- Spreader in a drone's tail. It holds two upright plates apart and steadies the thin shell round them.
- Datum: tail axis; x across, y to the rear, heights from this part's middle.
- Plates: inner faces x ±26.5, two M2.5 screws each at y ±4. They carry a tilting motor unit 38 below, whose 29 N thrust can lean 15 degrees.
- Shell: inside face y ±45.2, made in two halves. Their joint flange is 2.4 wide and reaches in to y ±43.
- Rear shell screws: M2.5 at x ±7.
- Two motor leads move in front and must not be touched.
- 60 a year; warm air passes.

The leaning thrust gives a side load of 29 x sin 15 = 7.5 N, so stiffness and reach matter more than strength. One flat-lying PA12 print can reach both plates and both sides of the shell.

The main bar is 53 long, 14.8 wide and 6.6 high. That height takes threaded inserts for the side screws. Two windows lighten it.

A rear strut ends in a head with two pads. They straddle the shell's joint flange and take one screw from each half, so this part also holds the halves in line.

The front strut is only 3 thick and climbs 22 on its way forward, which leaves the space below to the motor leads. It ends 0.2 short of the front flange and stops the shell from being pushed in. It needs no screw there.

The part in build123d (millimetres):

```python
"""Tail bulkhead. Ties the tail plates together and steadies the tail shells. Drawn at its height in the drone: its middle is at z 257."""

from build123d import *

DEPTH = 46  # half depth
SKIN = 0.8
SHEET_T = 2.5  # thickness of the tail plates
SIDE_X = 26.5
TAIL_BULKHEAD_Z = 257
STRUT_RISE = 22
X = Vector(1, 0, 0)
Y = Vector(0, 1, 0)
SIDES = (1, -1)
ADD = Mode.ADD
CUT = Mode.SUBTRACT
BOTTOM, TOP = (Align.CENTER, Align.CENTER, Align.MIN), (Align.CENTER, Align.CENTER, Align.MAX)


def seat(point, up, along=None):
    """The place of a screw or pin whose head points up."""
    return Plane(origin=point, z_dir=up, x_dir=along).location


def sunk(places, depth):
    return [place * Pos(0, 0, -depth) for place in places]


TAIL_SCREWS = [seat((s * x, DEPTH, z), Y) for x, z in ((20, 306), (7, TAIL_BULKHEAD_Z)) for s in SIDES]
SIDE_SCREWS = [seat((a * (SIDE_X + SHEET_T), b * 4, TAIL_BULKHEAD_Z), a * X) for a in SIDES for b in SIDES]


def boss(places, d, depth, mode=ADD):
    """A cylinder under each place; a negative depth stands on it."""
    with Locations(*places):
        Cylinder(d / 2, abs(depth), align=TOP if depth > 0 else BOTTOM, mode=mode)


def drill(places, d, depth):
    boss(places, d, depth, CUT)


def cut_outs(*windows, radius=4):
    """Lightening windows (x0, x1, y0, y1) in the sketch at hand."""
    for x0, x1, y0, y1 in windows:
        with Locations(((x0 + x1) / 2, (y0 + y1) / 2)):
            RectangleRounded(abs(x1 - x0), abs(y1 - y0), radius, mode=CUT)


def notches(*slots, mode=CUT):
    for x0, x1, y0, y1 in slots:
        with Locations(((x0 + x1) / 2, (y0 + y1) / 2)):
            Rectangle(abs(x1 - x0), abs(y1 - y0), mode=mode)


zs = (TAIL_BULKHEAD_Z - 3.3, TAIL_BULKHEAD_Z + 3.3)
with BuildPart() as bulkhead:
    with BuildSketch(Plane.XY.offset(zs[0])):
        notches((-SIDE_X, SIDE_X, -7.4, 7.4), (-3, 3, 0, DEPTH - 5), (-10.3, 10.3, DEPTH - 9, DEPTH - 3.4),
                *[(s * 3.7, s * 10.3, DEPTH - 9, DEPTH - SKIN) for s in SIDES], mode=ADD)
        cut_outs(*[(s * 4, s * 19, -5, 5) for s in SIDES], radius=2)
    extrude(amount=zs[1] - zs[0])
    with BuildSketch(Plane.YZ):  # the front strut rises over the motors' leads
        Polygon((-7.4, zs[0]), (0, zs[0]), (0, zs[1]), (3.2 - DEPTH, zs[1] + STRUT_RISE), (3.2 - DEPTH, zs[0] + STRUT_RISE), align=None)
    extrude(amount=1.5, both=True)
    drill(sunk(SIDE_SCREWS, SHEET_T), 3.5, 5.5)
    drill(sunk(TAIL_SCREWS[2:], SKIN), 3.5, 5.5)

result = bulkhead.part
```
